A cabinet door's board, 832 mm high and 22 thick, needs an oak-coloured border on its hinge edge that closes the gap to the carcass against dust. Measured from the board's edge and inner face, the carcass wall lies 14 mm beyond the edge, and its 19 mm front edge lies 11 mm in front of the inner face. The board has a groove 6.2 wide and 4.5 deep, centred 13 mm from the inner face. Two cranked hinge leaves, 50 long and 2 thick, sit at ±382 mm from mid-height, with outer surfaces 12 mm beyond the board's edge and 12 mm in front of its inner face; their 3 × 30 mm screws are 17 mm above and below, 6 mm from the inner face. Similar borders meet it at both corners. A child on the door loads each hinge with 200 N. Yearly: 400.

One solid oak moulding does both jobs. Its inner part, 12 mm thick, enters the opening by 11 mm with 2 mm to spare at the side; the outer 10 mm runs on as a lip that covers 8 mm of the carcass edge, 1 mm in front of it. Dust then has to turn a corner.

The ends are mitred at 45 degrees so that the profile runs round the door. A tongue, 6 × 4 mm, locates the moulding on the board. It lies 13 mm from the inner face, which keeps it clear of the hinge screws at 6 mm.

The hinge seats are routed 2 mm deep into both faces of the rebate, so the leaves lie flush and 8 mm of lip remains. They are 54 mm long because their inner corners have a 2 mm radius. The 3.2 mm screw holes go right through, so the screws grip the board and not just this strip.

The model, in CadQuery:

```python
"""Door hinge lipping.

Lies along x with the door's mid-height on x = 0 and its inner face on z = 0, the outer face below.
y = 0 is the side of the slab, the part of the door that enters the opening; it lies 12 mm beyond
the board's edge, and +y points to the carcass wall.
"""

import cadquery as cq

EASE = 1  # broken edges
HEIGHT = 1270
BASE_H = 372
PANEL = 19
TONGUE_T = 6
TONGUE_L = 4
INNER_H = HEIGHT - BASE_H - 2 * PANEL
CLEAR = 3.2
DOOR_T, SLAB_T, LIP, DOOR_R = 22, 12, 10, 2
SLAB_GAP = 2
SLAB_H = INNER_H - 2 * SLAB_GAP
DOOR_LIPPING, TONGUE_AT = 12, 13  # how far the oak reaches into the slab, and its tongue's middle under the inner face
HINGE_L, HINGE_Z = 50, (-382, 382)
LEAF = 2
LEAF_SCREW_Z, SEAT_R = (-17, 17), 2
HINGE_SCREW_Z = [z + dz for z in HINGE_Z for dz in LEAF_SCREW_Z]


def door_lipping_section():
    return (
        cq.Workplane("YZ")
        .moveTo(-DOOR_LIPPING, -DOOR_T)
        .lineTo(LIP - DOOR_R, -DOOR_T)
        .tangentArcPoint((LIP, -DOOR_T + DOOR_R), relative=False)
        .lineTo(LIP, -SLAB_T)
        .lineTo(0, -SLAB_T)
        .lineTo(0, -EASE)
        .lineTo(-EASE, 0)
        .lineTo(-DOOR_LIPPING, 0)
        .lineTo(-DOOR_LIPPING, -TONGUE_AT + TONGUE_T / 2)
        .lineTo(-DOOR_LIPPING - TONGUE_L, -TONGUE_AT + TONGUE_T / 2)
        .lineTo(-DOOR_LIPPING - TONGUE_L, -TONGUE_AT - TONGUE_T / 2)
        .lineTo(-DOOR_LIPPING, -TONGUE_AT - TONGUE_T / 2)
        .close()
    )


def make_door_lipping(length):
    """Oak moulding that forms the rebate and the lip, mitred at both ends; length is the slab's."""
    short, long = length / 2 - DOOR_T, length / 2 + DOOR_T
    mitres = (
        cq.Workplane("XY")
        .polyline([(-short, -DOOR_T), (short, -DOOR_T), (long, DOOR_T), (-long, DOOR_T)])
        .close()
        .extrude(2 * DOOR_T, both=True)
    )
    return door_lipping_section().extrude(length, both=True).intersect(mitres)


# hinge seats, in both faces of the rebate
seats = (
    cq.Workplane("XY")
    .pushPoints([(z, LIP - LEAF) for z in HINGE_Z])
    .rect(HINGE_L + 2 * SEAT_R, 2 * LIP)
    .extrude(-SLAB_T - LEAF)
    .edges("|Z")
    .fillet(SEAT_R)
)
screws = (
    cq.Workplane("XZ", origin=(0, 0, -SLAB_T / 2))
    .pushPoints([(z, 0) for z in HINGE_SCREW_Z])
    .circle(CLEAR / 2)
    .extrude(DOOR_LIPPING)
)

result = make_door_lipping(SLAB_H).cut(seats).cut(screws)
```
